At the tip of a boom's forearm, two side plates must be joined and a telescopic tube held between them. Datum is the tube's axis and the plates' front end.

The plates stand 48 mm apart and are parallel over their last 45 mm. They are 72 mm high, narrowing over the last 31 mm to 50 mm. Each has four M5 clearance holes, 17 and 32 mm behind the front end, 16 mm above and below the axis.

The fixed tube is 25 mm in diameter, passes right through and loads the block with about 130 N. A 14 mm steel rod slides 29 mm above the axis at up to 16 mm/s, needs grease, and at full stroke leaves the block and comes back. On its way back it first enters a 14.5 mm guide with a 17 mm mouth, clamped on the tube about 24 mm in front of the plates. A 5.2 mm cable runs below the tube, 10 mm to one side, and must not slip. Ten a year.

The rod slides in this block and the load is small, so acetal serves as structure and bearing at once. I mill it from solid, with both bores in one set-up to keep tube and rod parallel.

The block is 48 mm wide and 39 mm long, and follows the plates' taper. Its top stands 4 mm higher than the plates, which leaves 3.7 mm over the rod's bore at the rear. Towards the front the rod comes out through the sloping top, and a 12 mm relief blunts the thin edge there.

The tube's bore is 25.15 mm, the rod's 14.5 mm, with 9 mm of material between them. The guide in front lines the rod up on its way back, and the rod's looser bore, with 0.25 mm of play all round, then lets it in. An M4 hole from above lets grease in and is shut by a set screw.

Eight M5 threads take the plates. A 5 mm channel, open below, pinches the 5.2 mm cable.

CAD program (build123d, mm):

```python
"""Nose block. X runs forward, with the plates' front end at X = 437; Y is up; the tube's axis lies at Y = 0, Z = 24."""

from build123d import *

LEAD_IN = 0.5
PITCH = {2.5: 0.45, 3: 0.5, 4: 0.7, 5: 0.8, 6: 1, 8: 1.25, 10: 0.75, 12: 1, 16: 1.5}  # M10, M12 and M16 are fine threads
SIDES = (1, -1)
FORE_L, FORE_W, FORE_TIP_W, FORE_TIP_FROM = 437, 72, 50, 406
NOSE_IN = 24
TUBE_Y, ROD_Y = 0, 29
NOSE_AT, NOSE_CROWN, NOSE_SCREWS, NOSE_PLUG_AT = 398, 4, [(s, t) for s in (405, 420) for t in (-16, 16)], 402
NOSE_CHANNEL_X, NOSE_CHANNEL_Y, NOSE_CHANNEL_W = -10, -20.5, 5  # open below; it grips the cable
GUIDE_D = 25
NOSE_BORE = GUIDE_D + 0.15
ROD_D = 14
DOWN = (Align.CENTER, Align.CENTER, Align.MAX)


def outline(corners):
    """A plate's outline through (x, y, radius) corners."""
    with BuildSketch(mode=Mode.PRIVATE) as sketch:
        Polygon(*[c[:2] for c in corners], align=None)
        for x, y, r in corners:
            if r:
                fillet(sketch.vertices().sort_by_distance((x, y, 0))[0], r)
    face = sketch.face()
    return face if face.normal_at().Z > 0 else -face


def mouth(point, way):
    """The place of a hole that opens at the point and looks that way."""
    return Plane(point, z_dir=way).location


def tapped(size, depth):
    """A blind tapped hole, drilled two and a half pitches deeper than its thread."""
    Cylinder(size / 2, depth, align=DOWN, mode=Mode.SUBTRACT)
    Cylinder((size - PITCH[size]) / 2, depth + 2.5 * PITCH[size], align=DOWN, mode=Mode.SUBTRACT)


def bored(d, depth):
    Cylinder(d / 2, depth, align=DOWN, mode=Mode.SUBTRACT)


def lead_in(d):
    Cone(d / 2, d / 2 + LEAD_IN, LEAD_IN, align=DOWN, mode=Mode.SUBTRACT)


NOSE_OUTLINE = [(FORE_TIP_FROM, -FORE_W / 2, 0), (FORE_L, -FORE_TIP_W / 2, 2), (FORE_L, FORE_TIP_W / 2, 2), (FORE_TIP_FROM, FORE_W / 2, 0)]
ROD_GUIDE, NOSE_RELIEF = ROD_D + 0.5, (12, 419)

with BuildPart() as block:
    extrude(outline([(s, t + NOSE_CROWN * (t > 0), r) for s, t, r in [(NOSE_AT, FORE_W / 2, 0), (NOSE_AT, -FORE_W / 2, 0), *NOSE_OUTLINE]]), 2 * NOSE_IN)
    for y, d in ((TUBE_Y, NOSE_BORE), (ROD_Y, ROD_GUIDE)):
        with Locations(mouth((NOSE_AT, y, NOSE_IN), (-1, 0, 0))):
            Hole(d / 2)
            lead_in(d)
    with Locations((NOSE_AT, NOSE_CHANNEL_Y, NOSE_IN - NOSE_CHANNEL_X)):
        Box(FORE_L - NOSE_AT, FORE_W, NOSE_CHANNEL_W, align=(Align.MIN, Align.MAX, Align.CENTER), mode=Mode.SUBTRACT)
    with Locations(mouth((NOSE_PLUG_AT, FORE_W / 2 + NOSE_CROWN, NOSE_IN), (0, 1, 0))):  # M4; a set screw shuts the rod's grease hole
        bored(4, ROD_D / 2)
    with Locations(*[mouth((s, t, NOSE_IN * (1 + side)), (0, 0, side)) for s, t in NOSE_SCREWS for side in SIDES]):
        tapped(5, 11.5)
    with Locations(mouth((NOSE_RELIEF[1], ROD_Y + ROD_D, NOSE_IN), (0, 1, 0))):  # blunts the edge where the rod comes out
        bored(NOSE_RELIEF[0], ROD_D)

result = block.part
```
